- Joins one leg of a 90 kg walking robot to its pelvis and holds the drive that turns the leg about an upright axis.
- Datum: that axis, with z 0 at the hip centre; the pelvis lies toward −x; mm.
- Drive from above: body Ø92; flange Ø114 resting at z 312, six M4 screws on Ø103 from 30°; output face at z 266.
- Crossed roller bearing: outer ring Ø90 × 13, lower face at z 226, shoulder bore at least Ø82. The reducer sets its position, so its seat must let it find its own height.
- Pelvis: end face at x −121; clamping plates at y ±24, each with eight M4 screws on Ø30 about x −100, z 256.
- The leg turns below z 224; its hub, Ø59, rises to the output.
- Load: tilting moment about 490 Nm (estimate), turning torque 157 Nm.
- 20 a year, indoors.

The drive and the bearing must share one axis while the leg tries to tilt them apart. I mill both seats in one block of 7075, with an arm to the pelvis.

The upper ring is 10 mm thick, with a 92.06 mm bore for the drive. Its six flange screws carry the turning torque: 157 Nm / (6 × 0.0515 m) = about 510 N each. The lower ring is 24 mm deep and takes the tilting moment through the bearing. Its bore is 90.04 mm and 1 mm deeper than the bearing. The ring can therefore slide to where the reducer puts it, and is then bonded; a press fit to a shoulder would set the bearing against the reducer.

An outer wall and the root of the arm join the rings. Between them the cage is open from front to back, which saves mass. The arm is 48 mm thick, to fit between the clamping plates, and is tapped from both faces.

The screws alone are too weak for the tilting moment. Sixteen M4 screws of class 12.9, tightened to about 7 kN each, hold by friction 16 × 7000 N × 0.15 × 0.015 m = about 250 Nm, half of the 490 Nm, so the arm would slip between the plates. Each face therefore also takes four hardened 4 mm dowels, 8 mm deep in the arm and 8 mm in the plate. They stand in gaps between the screws, on Ø36 about the same centre, 22.5° above and below the horizontal on either side. Each of the eight carries 490 Nm / (8 × 0.018 m) = about 3.4 kN, which presses on the arm with 106 N/mm². In the plates the screw heads are sunk close beside the dowels, so there I count only the 3.5 mm under the heads: 243 N/mm². 7075 bears both.

I ask the designer of the clamping plates for the matching holes, four of 4.02 mm through each plate at each arm. For all eight dowels to bear, arm and plates are screwed together and reamed in one pass to 3.98 mm. The plates are then opened to 4.02 mm, and stay with the cages they were reamed with.

The model, in FreeCAD:

```python
"""Hip cage."""

import math
import FreeCAD as App
import Part
from FreeCAD import Vector

HIP_X = 150
HIP_YAW_Z = 266
BOND = 0.04
LEAD_IN = 0.5  # the chamfer of a seat
PITCH = {4: 0.7}
BEARINGS = {"CRBH6013": (60, 90, 13, 74)}  # bore, outside, width, inner ring
YAW_BEARING = "CRBH6013"  # crossed rollers between one-piece rings: it takes the leg's tilting moment off the hip yaw's reducer
DOWEL_PLAY = 0.02  # a dowel's hole is so much under size in one piece and over size in the other
WAYS = {"y": Vector(0, 1, 0), "z": Vector(0, 0, 1)}


def polar(radius, angle, centre=(0, 0)):
    return centre[0] + radius * math.cos(math.radians(angle)), centre[1] + radius * math.sin(math.radians(angle))


def ring(diameter, count, start=0, centre=(0, 0)):
    return [polar(diameter / 2, start + 360 * k / count, centre) for k in range(count)]


def joined(runs):
    """A face from runs of one point (a corner) or three (an arc), linked by lines."""
    edges = []
    for run, following in zip(runs, runs[1:] + runs[:1]):
        if len(run) == 3:
            edges.append(Part.Arc(*run).toShape())
        if (run[-1] - following[0]).Length > 1e-5:
            edges.append(Part.LineSegment(run[-1], following[0]).toShape())
    return Part.Face(Part.Wire(edges))


def outline(*corners, radius=0):
    """A polygon through (u, v) or (u, v, corner radius)."""
    points, runs = [Vector(c[0], c[1], 0) for c in corners], []
    for k, (p, corner) in enumerate(zip(points, corners)):
        r = corner[2] if len(corner) > 2 else radius
        a, b = (points[k - 1] - p).normalize(), (points[(k + 1) % len(points)] - p).normalize()
        half = math.acos(max(-1, min(1, a.dot(b)))) / 2
        runs.append([p + a * (r / math.tan(half)), p + (a + b).normalize() * (r / math.sin(half) - r), p + b * (r / math.tan(half))] if r else [p])
    return joined(runs)


def lobes(*circles):
    """A belt drawn anticlockwise round circles (u, v, r); a negative r is a hollow, 0 a corner."""
    headings = [math.atan2(b[1] - a[1], b[0] - a[0]) - math.asin((b[2] - a[2]) / math.dist(a[:2], b[:2])) for a, b in zip(circles, circles[1:] + circles[:1])]
    runs = []
    for (u, v, r), arrive, leave in zip(circles, headings[-1:] + headings[:-1], headings):
        turn = (leave - arrive) % math.tau if r > 0 else -((arrive - leave) % math.tau)
        runs.append([Vector(u + r * math.sin(arrive + turn * f), v - r * math.cos(arrive + turn * f), 0) for f in ((0, 0.5, 1) if r else (0,))])
    return joined(runs)


def slab(face, axis, start, end):
    """Extrudes a sketch along an axis; sketches across y read (x, z), across z (x, y)."""
    if axis == "y":
        face = face.rotated(Vector(0, 0, 0), Vector(1, 0, 0), 90)
    return face.translated(WAYS[axis] * start).extrude(WAYS[axis] * (end - start))


def bore(d, axis, start, end, *points):
    way = WAYS[axis] * (1 if end > start else -1)
    holes = []
    for u, v in points or [(0, 0)]:
        base = Vector(u, start, v) if axis == "y" else Vector(u, v, start)
        holes.append(Part.makeCylinder(d / 2, abs(end - start), base, way))
    return holes


def seat(d, mouth, floor):
    """A bore for a bearing or a drive, with a lead-in at its mouth."""
    inward = Vector(0, 0, 1 if floor > mouth else -1)
    return bore(d, "z", mouth, floor) + [Part.makeCone(d / 2 + LEAD_IN, d / 2, LEAD_IN, Vector(0, 0, mouth), inward)]


def tap(d, length, axis, head, inward, points):
    """The threads of screws whose heads sit at `head`."""
    return bore(d, axis, head, head + inward * (length + math.ceil(3 * PITCH[d]) / 2 + 0.5), *points)


LARGE_D, LARGE_FLANGE_Z, LARGE_FLANGE_CIRCLE = 92, (-46, -53), 103
SEAT_PLAY = 0.06  # of a housing in its link
ARM_HALF = 24
PELVIS_Z = 256
PELVIS_BOLTS_X = 50
HIP_PLATE_Z = (204, 224)
PELVIS_CAGE_POINTS = ring(30, 8, 0, (PELVIS_BOLTS_X - HIP_X, PELVIS_Z))
PELVIS_DOWEL, PELVIS_DOWEL_HALF = 4, 8
PELVIS_DOWELS = [polar(18, a, (PELVIS_BOLTS_X - HIP_X, PELVIS_Z)) for a in (22.5, 157.5, 202.5, 337.5)]  # between the screws; they take the leg's tilting moment
SLIDING_SEAT, YAW_BEARING_WIDE = BEARINGS[YAW_BEARING][1] + BOND, BEARINGS[YAW_BEARING][2]
YAW_SHOULDERS = (68, 82)  # of the CRBH6013's inner and outer ring


def make_hip_cage():
    """About the hip yaw axis; its arm reaches to the pelvis block along -x."""
    low, top, end = HIP_PLATE_Z[1] + 2, HIP_YAW_Z - LARGE_FLANGE_Z[0], 29 - HIP_X
    cage = slab(lobes((0, 0, 59), (-68, ARM_HALF + 14, -14), (end, ARM_HALF, 0), (end, -ARM_HALF, 0), (-68, -ARM_HALF - 14, -14)), "z", low, top)
    cage = cage.common(slab(outline((70, low), (70, top), (-64, top, 8), (-88, PELVIS_Z + 19, 9), (end - 1, PELVIS_Z + 19), (end - 1, PELVIS_Z - 20), (-86, PELVIS_Z - 20, 8), (-76, PELVIS_Z - 11, 7), (-64, low, 8)), "y", -60, 60))
    cage = cage.cut(slab(outline((48, low + 24), (48, top - 10), (-57, top - 10), (-77, low + 44), (-62, low + 24), radius=9), "y", -60, 60))
    holes = seat(LARGE_D + SEAT_PLAY, top, low + 40)
    holes += seat(SLIDING_SEAT, low, low + YAW_BEARING_WIDE + 1)  # 1 deeper than the bearing, which is bonded where the reducer puts it
    holes += bore(YAW_SHOULDERS[1], "z", low, low + 21)
    holes += bore(73, "z", low, low + 24)
    holes += bore(13, "y", -30, 30, (PELVIS_BOLTS_X - HIP_X, PELVIS_Z))
    holes += tap(4, 16, "z", HIP_YAW_Z - LARGE_FLANGE_Z[1], -1, ring(LARGE_FLANGE_CIRCLE, 6, 30))
    for sign in (1, -1):
        holes += tap(4, 10, "y", sign * (ARM_HALF + 3.5), -sign, PELVIS_CAGE_POINTS)
    for sign in (1, -1):
        holes += bore(PELVIS_DOWEL - DOWEL_PLAY, "y", sign * ARM_HALF, sign * (ARM_HALF - PELVIS_DOWEL_HALF - 1), *PELVIS_DOWELS)  # reamed with the plates on
    for hole in holes:
        cage = cage.cut(hole)
    return cage.removeSplitter()


result = make_hip_cage()
Part.show(result)
```
